Inside a robot's arm, a drive twists the part of the arm below it. Its housing shouldn't carry the arm's bending, so another part must link it to the joint above.

Measure from the drive's mounting face. On the output side there is a 42 mm pilot with eight M2.5 threads on 50 mm; the output itself stands 7 mm beyond the face. The drum behind the face is 56 mm across and 71.5 mm long. The joint piece above offers a flat round face, 68 mm across, 74 mm behind the datum, with a spigot 56.5 mm wide and 1.2 mm high. Four M3 screws can pass through it from above, at 31 mm radius and 35° to either side of a diameter that runs midway between M2.5 threads. At the elbow, one side of the face is partly cut away beyond 23 mm from the axis.

Loads are up to 54 N m of twist and, from the elbow's drive, which is of the same size, up to 54 N m of bending. Each robot has four such places, so 80 a year. The arm is bare, and this part will be seen and touched.

Everything round the drive is round, so this is a turned tube of 6061-T6 with a wall at one end. The wall is 6 mm thick, which leaves 1 mm to the turning output; it has the 42 mm pilot bore and eight counterbored holes, so no screw head reaches the output.

The bore is 56.5 mm, a loose fit on the drum and a close one on the spigot above. The outside is 67 mm. The wall of 5.25 mm comes from the threads in its far end: four M3 at 31 mm radius need about 1 mm of metal on either side. Twist loads each of them with 54 / (4 × 0.031) = 435 N.

The length is 80 mm over all. The outer edge at the output has a 1 mm chamfer for the hand, and a shallow line runs round the tube near it. The pieces are short enough for the deburring drum.

The part in CadQuery (millimetres):

```python
"""Arm sleeve. z = 0 is the drive's mounting face, and z points to the output, which is down in the arm."""

import math
import cadquery as cq

LEAD = 0.5  # lead-in chamfer of bores and spigots
EDGE = 0.3  # broken edge of turned steps
METRIC = {
    2.5: {"pitch": 0.45, "clear": 2.9, "sink": 5.2},
    3: {"pitch": 0.5, "clear": 3.4, "sink": 6.2},
}


def polar(radius, angle):
    return radius * math.cos(math.radians(angle)), radius * math.sin(math.radians(angle))


MODULE_D = 56  # over the gear unit
PILOT = 42
PLATE = 6  # thickness of the link under the mounting screws
MOUNT = 8, 2.5, 8, 50  # screws: count, thread, length, circle
SEAM = 1.4, 0.5  # width and depth of the line round a sleeve
SLEEVE_D = 67
SLEEVE_L = 74
SLEEVE_SEAM = -7
SLEEVE_HOLES = [polar(31, a) for a in (35, 145, 215, 325)]
YOKE_BOLTS = 3, 45, 39  # thread, length, grip


def arm_sleeve_profile():
    outer, bore, pilot = SLEEVE_D / 2, (MODULE_D + 0.5) / 2, PILOT / 2
    width, depth = SEAM
    return [
        (pilot, PLATE),
        (outer - 1, PLATE),
        (outer, PLATE - 1),
        (outer, SLEEVE_SEAM),
        (outer - depth, SLEEVE_SEAM),
        (outer - depth, SLEEVE_SEAM - width),
        (outer, SLEEVE_SEAM - width),
        (outer, -SLEEVE_L + EDGE),
        (outer - EDGE, -SLEEVE_L),
        (bore + EDGE, -SLEEVE_L),
        (bore, -SLEEVE_L + EDGE),
        (bore, 0),
        (pilot + LEAD, 0),
        (pilot, LEAD),
    ]


sleeve = cq.Workplane("XZ").polyline(arm_sleeve_profile()).close().revolve(360, (0, 0, 0), (0, 1, 0))

# The clearance holes, counterbored from the top
count, d, length, pcd = MOUNT
sleeve = (
    sleeve.faces(">Z")
    .workplane(origin=(0, 0, PLATE))
    .polarArray(pcd / 2, 180 / count, 360, count)
    .cboreHole(METRIC[d]["clear"], METRIC[d]["sink"], d)
)

# The threads; a blind one is drilled two pitches deeper
d, length, grip = YOKE_BOLTS
pitch = METRIC[d]["pitch"]
tap_depth = math.ceil(2 * (length - grip) + 3 * pitch) / 2  # the tap goes a pitch and a half past the tip
places = cq.Workplane("XY", origin=(0, 0, -SLEEVE_L)).pushPoints(SLEEVE_HOLES)
sleeve = sleeve.cut(places.circle(d / 2).extrude(tap_depth))
sleeve = sleeve.cut(places.circle((d - pitch) / 2).extrude(tap_depth + 2 * pitch))

result = sleeve
```
